Close the inner side of a toy's gear housing with this part. Datum: output axis x = y = 0, split face z = 0, x toward the motor; the cover lies below z 0.

The output shaft's tail is 4.5 across and ends at z -7.4. Steel pins of 2 mm, pressed into the case, stand at A (5.21, 9.80), B (11.23, 1.20) and C (21.16, 0), and end at z -2.4, -7.4 and -7.4. Their gears, 16.7, 15.7 and 14.2 across, have hubs down to z 0.5, -1.5 and -4.55. Pin A brings 38 N. The pins' places scatter slightly.

The motor, 20 wide and 15 high, starts at x 34.26 and is 25 long. On its axis, y = z = 0, it has a round nose in front, 6 across and 1.6 long, and a round boss behind, 10 across and 2 long; two solder tabs stand out behind at y 7 and -7. The case has holes for 2 mm screws at (27.5, -11.6) and (-7.6, 10.8). Its rim is 1.4 thick and measures, outside, 21.3 across round the output axis, 20.4 round A and 19.4 round B, then 18.2 wide as far as the motor, and 23.1 wide from x 32.8 to 60.8.

An identical unit, turned over about the x axis, has its split face at z -43; each must stop the other from moving inward. Greased, indoors. Yearly need: 200,000.

Three pins that scatter cannot all locate one cover. Pin A carries the load, so it gets the close hole, 2.06 mm at its mouth. Pin C runs in a slot that points at A and only stops the cover from turning. Pin B stands free in a hole that narrows from 2.35 mm at its mouth to 2.22 mm at its floor.

PA6 suits the greased tail of the shaft, which turns in a plain bore with about 0.2 mm of play and takes its end thrust on the floor. The cover is injection moulded with 1.4 mm walls, and bosses rise to 0.15 mm from each gear's hub. The tall boss under A is cored from outside.

Each unit needs a stop against the other. Two hollow props stand on the cover at x 0 and x 50 and end 0.05 mm short of the middle plane. Both lie on y = 0, so the props of the turned-over unit face them across 0.1 mm and one cover serves both sides. Two 1.8 mm lugs take the screws.

CAD program (CadQuery, mm):

```python
"""Gear cover."""

from math import cos, copysign, radians, sin, sqrt, tan
import cadquery as cq

DRAFT = 1.0
SLOPE = tan(radians(DRAFT))
EASE = 0.6 * SLOPE  # the draft of ribs, bosses and holes
PLAY = 0.15  # between mouldings that locate each other
PIN_LEAD = 0.3
BOSS_D = 4.6
PIN_D = 2
GEAR_PIN_L = 16
GEAR_X = 21.5
MODULE = 0.5
LAST_MODULE = 0.6
SHIFT = 0.3
PINION_TEETH = 10
SECOND_TEETH = 30
THIRD_TEETH = 32
LAST_TEETH = 9
OUTPUT_TEETH = 28
STAGES = [(OUTPUT_TEETH, LAST_TEETH, LAST_MODULE), (THIRD_TEETH, PINION_TEETH, MODULE), (SECOND_TEETH, PINION_TEETH, MODULE)]
THIRD_ANGLE, SECOND_SIDE = 62, 1.2
SPAN = {teeth: module * (teeth + pinion) / 2 for teeth, pinion, module in STAGES}
THIRD_AT = (SPAN[OUTPUT_TEETH] * cos(radians(THIRD_ANGLE)), SPAN[OUTPUT_TEETH] * sin(radians(THIRD_ANGLE)))
SECOND_AT = (THIRD_AT[0] + sqrt(SPAN[THIRD_TEETH] ** 2 - (THIRD_AT[1] - SECOND_SIDE) ** 2), SECOND_SIDE)
CROWN_AT = (SECOND_AT[0] + sqrt(SPAN[SECOND_TEETH] ** 2 - SECOND_SIDE**2), 0)
CROWN_Z = (-4.25, -2.75, 0.6)
SECOND_Z = (-1.2, 0.3, 3.5)
THIRD_Z = (0.8, 3.3, 9.9)
GEAR_HUB = (4, 0.3)
MOTOR_D = 20
MOTOR_L = 25
MOTOR_SHAFT = 9.5
MOTOR_NOSE = (6, 1.6)
MOTOR_TAIL = (10, 2)
MOTOR_X = CROWN_AT[0] + 3.6 + MOTOR_SHAFT
MOTOR_TAB = 7
CASE_ROOM, CASE_WALL, CASE_WAIST = 7.6, 1.4, 7.7
CASE_H, CASE_END = CASE_ROOM + CASE_WALL, MOTOR_X + MOTOR_L + 0.1
TAIL_JOURNAL = 4.5
TAIL_Z = (-7.4, -4)
GEAR_PINS = [(THIRD_AT, 13.6), (SECOND_AT, 8.6), (CROWN_AT, 8.6)]
PIN_BOSS = 4.2
PIN_SPARE = 0.5
PIN_FREE = 0.35  # what the cover allows for the scatter between the pins; at the end of pin B the draft of its hole takes 0.12 of it
CASE_SCREW_D = 2
CASE_LUGS = [(27.5, -11.6), (-7.6, 10.8)]
LUG_T = 1.8
PROPS, PROP_D, PROP_PLAY = (0, 50), 6.4, 0.05  # two hollow props on each cover face those of the other unit across twice the play, so neither unit can move inward


def post(at, start, end, d, d_end=None):
    """A round post or hole along z, d across at start; it narrows toward end by its draft unless d_end is given."""
    length = abs(end - start)
    d_end = d - length * 2 * EASE if d_end is None else d_end
    way = cq.Vector(0, 0, copysign(1, end - start))
    return cq.Workplane(obj=cq.Solid.makeCone(d / 2, d_end / 2, length, cq.Vector(*at, start), way))


def fin(x0, x1, half, deep):
    """A rectangular block from the split face to z = deep, which narrows by its draft."""
    length, width, by = x1 - x0, 2 * half, abs(deep) * EASE
    return (
        cq.Workplane("XY", origin=((x0 + x1) / 2, 0, 0))
        .rect(length, width)
        .workplane(offset=deep)
        .rect(length - 2 * by, width - 2 * by)
        .loft(ruled=True)
    )


def socket_hole(at, mouth, floor, d, d_floor=None, lead=PIN_LEAD):
    """A round hole with a lead-in at its mouth."""
    return post(at, mouth + 0.1, floor, d, d_floor).union(
        post(at, mouth + 0.1, mouth - lead - 0.1, d + 2 * lead + 0.2, d - 0.2)
    )


def tip_radius(teeth, module=MODULE):
    return module * (teeth / 2 + 1 - SHIFT)


def case_shape(more, deep):
    """The room round the gears and the motor, grown by more, from the split face to z = deep."""
    wheels = (((0, 0), tip_radius(OUTPUT_TEETH, LAST_MODULE)), (THIRD_AT, tip_radius(THIRD_TEETH)), (SECOND_AT, tip_radius(SECOND_TEETH)))
    half = MOTOR_D / 2 + 0.15 + more
    shape = fin(SECOND_AT[0], MOTOR_X - CASE_WALL + more, CASE_WAIST + more, deep)
    shape = shape.union(fin(MOTOR_X - 0.1 - more, CASE_END + more, half, deep))
    for at, radius in wheels:
        shape = shape.union(post(at, 0, deep, 2 * (radius + 0.45 + more)))
    return shape


def lug(at, toward, deep):
    """An eye beside the gear case, tied to its wall by a web."""
    way = (toward[0] - at[0], toward[1] - at[1], 0)
    r = BOSS_D / 2
    return (
        cq.Workplane(cq.Plane(origin=(*at, 0), xDir=way, normal=(0, 0, 1)))
        .moveTo(0, -r)
        .lineTo(BOSS_D, -r)
        .lineTo(BOSS_D, r)
        .lineTo(0, r)
        .threePointArc((-r, 0), (0, -r))
        .close()
        .extrude(deep, taper=0.6)
    )


def pin_seats():
    """Each pin: its place, the face on which its gear runs, and the floor of its hole in the cover."""
    return [
        (at, low - GEAR_HUB[1] - PLAY, floor - GEAR_PIN_L - PIN_SPARE)
        for (at, floor), (low, _, _) in zip(GEAR_PINS, (THIRD_Z, SECOND_Z, CROWN_Z))
    ]


def pin_slot(at, mouth, floor):
    """A slot for a pin, which points at pin A."""
    along = (at[0] - THIRD_AT[0], at[1] - THIRD_AT[1], 0)
    d_floor, d_lead, d_mouth = PIN_D + 0.04, PIN_D + 0.12, PIN_D + 0.5
    return (
        cq.Workplane(cq.Plane(origin=(*at, floor), xDir=along, normal=(0, 0, 1)))
        .slot2D(PIN_FREE + d_floor, d_floor)
        .workplane(offset=mouth - PIN_LEAD - floor)
        .slot2D(PIN_FREE + d_lead, d_lead)
        .workplane(offset=PIN_LEAD)
        .slot2D(PIN_FREE + d_mouth, d_mouth)
        .loft(ruled=True)
    )


tail, top = TAIL_Z
third, second, crown = pin_seats()

# The case, with what stands on its outside
cover = case_shape(CASE_WALL, -CASE_H)
for at, toward in zip(CASE_LUGS, ((CASE_LUGS[0][0], 0), (0, 0))):
    cover = cover.union(lug(at, toward, -LUG_T))
for u in PROPS:
    cover = cover.union(post((u, 0), -CASE_ROOM, PROP_PLAY - GEAR_X, PROP_D + 0.3))
cover = cover.cut(case_shape(0, -CASE_ROOM))

# The seats of the motor
nose = cq.Workplane("YZ", origin=(MOTOR_X - 3, 0, 0))
end = cq.Workplane("YZ", origin=(CASE_END - 1, 0, 0))
cover = (
    cover.cut(nose.circle(MOTOR_NOSE[0] / 2 + 0.03).extrude(4))
    .cut(end.circle(MOTOR_TAIL[0] / 2 + 0.03).extrude(4))
    .cut(end.rect(2 * MOTOR_TAB + 3, 3).extrude(4))
)

# The bosses of the pins and of the tail journal
for at, face, _ in (third, second, crown):
    cover = cover.union(post(at, -CASE_ROOM - 0.1, face, PIN_BOSS))
cover = cover.union(post((0, 0), -CASE_ROOM - 0.1, top, TAIL_JOURNAL + 3))

cover = cover.cut(cq.Workplane("XY").pushPoints(CASE_LUGS).circle(CASE_SCREW_D / 2 + 0.2).extrude(-LUG_T))

# Pin A (third gear) locates the cover, and a slot on pin C (crown gear) keeps it from turning; pin B (second gear) stands free in it.
cover = (
    cover.cut(socket_hole(*third, PIN_D + 0.06, PIN_D + 0.04))
    .cut(socket_hole(*second, PIN_D + PIN_FREE, lead=0.2))
    .cut(pin_slot(*crown))
    .cut(socket_hole((0, 0), top, tail - PLAY, TAIL_JOURNAL + 0.28))
)

# Hollows from the outside: in the props, and under pin A, the third gear's.
for u in PROPS:
    cover = cover.cut(post((u, 0), -GEAR_X, -CASE_H - 0.1, PROP_D - 2.4))
cover = cover.cut(post(THIRD_AT, -CASE_H, third[2] - CASE_WALL, PIN_D))

result = cover
```
